Please design the forearm shell of a child's wrist-driven hand, 100 a year. Datum: wrist axis, mid-width.

- Forearm: 46 mm wide at the wrist, 52 mm at 90 mm behind it, with 2 mm foam between.
- Palm: ears' inner faces at ±30.5 mm, room 9.4 mm in radius. Bent back 48°, its rear face, 7.5 mm ahead of the axis, presses your front edge 24 mm up with 169 N.
- Wrist pins: 9 mm shank, 12.5 mm head 1.4 mm thick, both with flats 5.6 mm apart. They enter from inside, turn with your part, and mustn't touch skin.
- Cord tensioner: on a plane 21.9 mm above the axis, rising 10° rearwards. Dovetail 4.4 mm wide at the root, 6.8 at the crown, 2.4 high, 31.5 to 62.6 mm back; 62 N forward on its rear end. Notch for a clip: 39.4 to 42.8 mm back, floor 1.5 mm up.
- Two 15 mm straps.

Gripping lifts the rear with 1.5 N m.

The shell has to spread 1.5 N m over a thin forearm and take 169 N at its front edge.

It is printed in PLA in its curved shape, standing on its lower edges. The layers then run along the necks of the ears, which carry about 85 N each. The wall is 2.4 mm, and thickens to 3.8 mm in a front rim where the palm lands. The foam ends behind that rim.

The ears are 4.5 mm thick and 8.4 mm in radius, 0.3 mm inside the palm's. Their pin seats are keyed and leave the heads 0.6 mm below the surface. The wall thickens gradually towards them.

Strap slots of 25 by 5 mm lie 36 and 77.5 mm behind the wrist, so the rear strap carries only 1500 / 77.5 = 19 N. The sides flare 1.6 degrees to follow the arm. Upright lands at the dovetail's root and crown avoid sharp corners across the layers.

CAD program (CadQuery, mm):

```python
"""Gauntlet."""

from math import radians, sqrt, tan
import cadquery as cq

RAISE = 30  # the gauntlet's lower edge against the palm's underside
WRIST_BACK = 18
PUSH = 0.2  # play a side where prints are pushed together
THROUGH = 60  # reach of a cut that goes right through
EDGE_BREAK = 0.4
CATCH = 0.8
EAR_IN = 30.5
PALM_REAR = 7.5
SKIN_EDGE = 0.5
WRIST_PIN_D = 9
WRIST_FLATS = 5.6
WRIST_HEAD = 12.5
WRIST_HEAD_T = 1.4
WRIST_HEAD_SUNK = 0.6
SLOPE = 10  # the spine against the lower edge
CUFF_TOP, CUFF_HALF, CUFF_FLARE, CUFF_R, CUFF_T = 20.6, EAR_IN - 0.3, 1.6, 29, 2.4
CUFF_REAR, CUFF_EDGE, CUFF_FRONT, NECK_R = -94.4, 1, [(-1, 6), (-8.6, 8.6), (-11.4, 25)], 6
CUFF_EAR_R, CUFF_EAR_T, CUFF_EAR_EDGE = 8.4, 4.5, 1.2
NECK_END, NECK_BLEND, NECK_DISH = -30, (8, 15, 8), (14.1, 7.1, 7)  # each ear's thickness runs out at this x; radii and depth of its blend outside and its dish inside
PANEL_W, PANEL_H = 38, 0.3  # the raised panel along the back
BROW_X, BROW_SLOPE, BROW_R = -26, 3.5, 37  # the arched bevel at its front edge
RIM_X, RIM_T = -20, 1.4  # ahead of the pad a rim, thinner than the foam, stiffens the edge that meets the palm
RAIL_X, RAIL_R, RAIL_Z, RAIL_H, RAIL_EDGE = (-96, -19.6), 7.6, 0.4, 1.8, 1.2
SLOT_X, SLOT_L, SLOT_W, SLOT_Z = (-77.5, -36), 25, 5, 0.8
SPINE_W, SPINE_H, SPINE_END, SPINE_RAMP = (12.6, 8.4), 1.3, -31.5, 1.8
DOVETAIL, DOVETAIL_H, DOVETAIL_LAND = (4.4, 6.8), 2.4, 0.6  # upright lands at root and crown leave no sharp corner to the layers
SPINE = CUFF_TOP + SPINE_H
BOX_X = (-67.6, SPINE_END)
BOX_WALL = 5
CLIP_TONGUE = 25
CLIP_TOOTH = 3
CLIP_PLAY = 0.1
CLIP_SOLE = DOVETAIL_H - CATCH


def lean(body, slope=SLOPE):
    """Tilt a level body about the wrist's axis, by default along the spine."""
    return body.rotate((0, 0, 0), (0, 1, 0), slope)


def cuff_vault(out, xs=(-110, 0)):
    """Roof and vault of the gauntlet's outside, or of a face that lies this far beyond it, still level."""
    half = [CUFF_HALF + out - x * tan(radians(CUFF_FLARE)) for x in xs]
    return (
        cq.Workplane("XY", origin=(0, 0, CUFF_TOP + out))
        .polyline([(xs[0], -half[0]), (xs[1], -half[1]), (xs[1], half[1]), (xs[0], half[0])])
        .close()
        .extrude(-THROUGH)
        .faces(">Z")
        .edges("not |Y")
        .fillet(CUFF_R + out)
    )


WRIST_HEAD_Y = CUFF_HALF - CUFF_EAR_T


def wrist_key(workplane, d, play):
    """The room round a wrist pin's head or shank."""
    r, flat = d / 2 + play, WRIST_FLATS / 2 + play
    x = sqrt(r**2 - flat**2)
    return (
        workplane.moveTo(-x, -flat)
        .lineTo(x, -flat)
        .threePointArc((r, 0), (x, flat))
        .lineTo(-x, flat)
        .threePointArc((-r, 0), (-x, -flat))
        .close()
    )


def cuff_body(out):
    """The gauntlet's outside, or a face this far beyond it, with its rounded rear edge."""
    return lean(cuff_vault(out, (CUFF_REAR, 0)).faces("<X").edges("not <Z").fillet(CUFF_EDGE))


def gap(edge, body):
    """Distance from the middle of an edge to the nearest of the body's shapes."""
    middle = cq.Vertex.makeVertex(*edge.positionAt(0.5).toTuple())
    return min(shape.distance(middle) for shape in body.vals())


low = RAIL_Z - RAIL_R

# the front rim, with a bevel towards the pad
hollow = cuff_vault(-CUFF_T, (-110, RIM_X)).faces(">X").edges("not <Z").chamfer(RIM_T + PUSH)
hollow = lean(hollow.union(cuff_vault(-CUFF_T - RIM_T)))
# the wall thickens inwards to each ear
wall = [(CUFF_EAR_R, WRIST_HEAD_Y), (-CUFF_EAR_R, WRIST_HEAD_Y), (NECK_END, CUFF_HALF), (NECK_END, THROUGH), (-2 * THROUGH, THROUGH)]
hollow = hollow.intersect(
    cq.Workplane("XY", origin=(0, 0, -THROUGH))
    .polyline(wall + [(x, -y) for x, y in reversed(wall)])
    .close()
    .extrude(2 * THROUGH)
)

rail = (
    cq.Workplane("XZ", origin=(sum(RAIL_X) / 2, 0, RAIL_Z))
    .slot2D(RAIL_X[1] - RAIL_X[0], 2 * RAIL_R)
    .extrude(THROUGH)
    .intersect(lean(cuff_vault(RAIL_H)))
)
rail = (
    rail.faces()
    .filter(lambda f: abs(f.normalAt().y) < 0.01)
    .edges()
    .filter(lambda e: e.startPoint().y < -20 and e.endPoint().y < -20)
    .fillet(RAIL_EDGE)
)
rail = rail.union(rail.mirror("XZ"))

panel = cuff_body(PANEL_H).intersect(cq.Workplane("XY").box(4 * THROUGH, PANEL_W, 2 * THROUGH))

brow = (
    cq.Workplane("YZ", origin=(BROW_X, 0, 0))
    .rect(PANEL_W + 2, 2 * CUFF_TOP)
    .extrude(-2 * BROW_X)
    .cut(cq.Workplane("YZ", origin=(BROW_X, 0, -BROW_R)).circle(BROW_R).extrude(-2 * BROW_X))
)
brow = lean(lean(brow, BROW_SLOPE).translate((BROW_X, 0, CUFF_TOP + PANEL_H)))

cuff = cuff_body(0).union(panel)
for way in (-1, 1):
    cuff = cuff.union(
        cq.Workplane(obj=cq.Solid.makeCone(*NECK_BLEND, cq.Vector(0, way * CUFF_HALF, 0), cq.Vector(0, -way, 0)))
    )
outline = (
    cq.Workplane("XZ", origin=(0, THROUGH, 0))
    .polyline([(RAIL_X[0], low), (CUFF_FRONT[0][0], low), *CUFF_FRONT, (CUFF_FRONT[-1][0], THROUGH), (RAIL_X[0], THROUGH)])
    .close()
    .extrude(2 * THROUGH)
    .edges(cq.selectors.NearestToPointSelector((RAIL_X[0], 0, low)))
    .fillet(RAIL_R)
    .edges(cq.selectors.NearestToPointSelector((CUFF_FRONT[1][0], 0, CUFF_FRONT[1][1])))
    .fillet(NECK_R)
)
behind = cq.Workplane("YZ", origin=(CUFF_REAR, 0, 0)).rect(4 * THROUGH, 4 * THROUGH).extrude(-THROUGH)
cuff = cuff.intersect(outline).union(rail).cut(hollow).cut(lean(behind))

# break the lining's outer edges, not the creases within it
lining, creases = hollow.shells(), hollow.edges()
cuff = (
    cuff.edges()
    .filter(
        lambda e: e.positionAt(0.5).x < CUFF_FRONT[0][0] - 1
        and gap(e, lining) < 0.01
        and gap(e, creases) > 0.01
    )
    .chamfer(SKIN_EDGE)
)
cuff = cuff.cut(brow)

# the wrist's stop: a flat that lands on the palm's rear face
palm = cq.Workplane("YZ", origin=(PALM_REAR, 0, 0)).rect(4 * THROUGH, 4 * THROUGH).extrude(THROUGH)
cuff = cuff.cut(lean(palm, -RAISE - WRIST_BACK))

# spine and dovetail
foot, crest = CUFF_REAR + CUFF_EDGE / 2, CUFF_REAR + CUFF_EDGE + SPINE_RAMP
spine = (
    cq.Workplane("XY", origin=(0, 0, CUFF_TOP - 0.5))
    .moveTo((foot + SPINE_END) / 2, 0)
    .rect(SPINE_END - foot, SPINE_W[0] + 1.6)
    .workplane(offset=SPINE_H + 0.5)
    .moveTo((crest + SPINE_END) / 2, 0)
    .rect(SPINE_END - crest, SPINE_W[1])
    .loft()
)
root, crown = (width / 2 for width in DOVETAIL)
flank = [(root, 0), (root, DOVETAIL_LAND), (crown, DOVETAIL_H - DOVETAIL_LAND), (crown, DOVETAIL_H)]
dovetail = (
    cq.Workplane("YZ", origin=(BOX_X[0] + BOX_WALL, 0, SPINE))
    .polyline(flank + [(-y, z) for y, z in reversed(flank)])
    .close()
    .extrude(BOX_X[1] - BOX_X[0] - BOX_WALL)
)
# notch for the retaining clip's tooth
notch = cq.Workplane("XY", origin=(BOX_X[0] + CLIP_TONGUE - PUSH, 0, SPINE + CLIP_SOLE - CLIP_PLAY)).box(
    CLIP_TOOTH + 2 * PUSH, SPINE_W[0], DOVETAIL_H, centered=(False, True, False)
)
cuff = cuff.union(lean(spine.union(dovetail).cut(notch)))

for way in (-1, 1):
    # ear, rounded and dished towards the wrist, with the sunk seat of the pin's head
    ear = cq.Plane((0, way * WRIST_HEAD_Y, 0), (1, 0, 0), (0, way, 0))
    cuff = cuff.union(
        cq.Workplane(ear)
        .circle(CUFF_EAR_R)
        .extrude(CUFF_EAR_T)
        .faces(cq.selectors.NearestToPointSelector((0, way * WRIST_HEAD_Y, 0)))
        .edges()
        .fillet(CUFF_EAR_EDGE)
    )
    dish_y = way * (WRIST_HEAD_Y - NECK_DISH[2])
    cuff = cuff.cut(
        cq.Workplane(obj=cq.Solid.makeCone(*NECK_DISH, cq.Vector(0, dish_y, 0), cq.Vector(0, way, 0)))
    )
    for d, deep in ((WRIST_HEAD, WRIST_HEAD_SUNK + WRIST_HEAD_T), (WRIST_PIN_D, CUFF_EAR_T + 1)):
        cuff = cuff.cut(wrist_key(cq.Workplane(ear), d, PUSH).extrude(deep))
    seat = wrist_key(cq.Workplane(ear).workplane(offset=EDGE_BREAK + 0.1), WRIST_HEAD, PUSH - 0.1)
    seat = wrist_key(seat.workplane(offset=-EDGE_BREAK - 0.2), WRIST_HEAD, PUSH + EDGE_BREAK + 0.1)
    cuff = cuff.cut(seat.loft())

cuff = cuff.cut(cq.Workplane("XY", origin=(0, 0, low)).rect(4 * THROUGH, 4 * THROUGH).extrude(-THROUGH))

slots = (
    cq.Workplane("XZ", origin=(0, THROUGH, 0))
    .pushPoints([(x, SLOT_Z) for x in SLOT_X])
    .slot2D(SLOT_L, SLOT_W)
    .extrude(2 * THROUGH)
)
cuff = cuff.cut(slots)
cuff = (
    cuff.edges()
    .filter(lambda e: abs(e.tangentAt(0.5).y) < 0.9 and gap(e, slots) < 0.01)
    .chamfer(SKIN_EDGE)
)

result = cuff
```
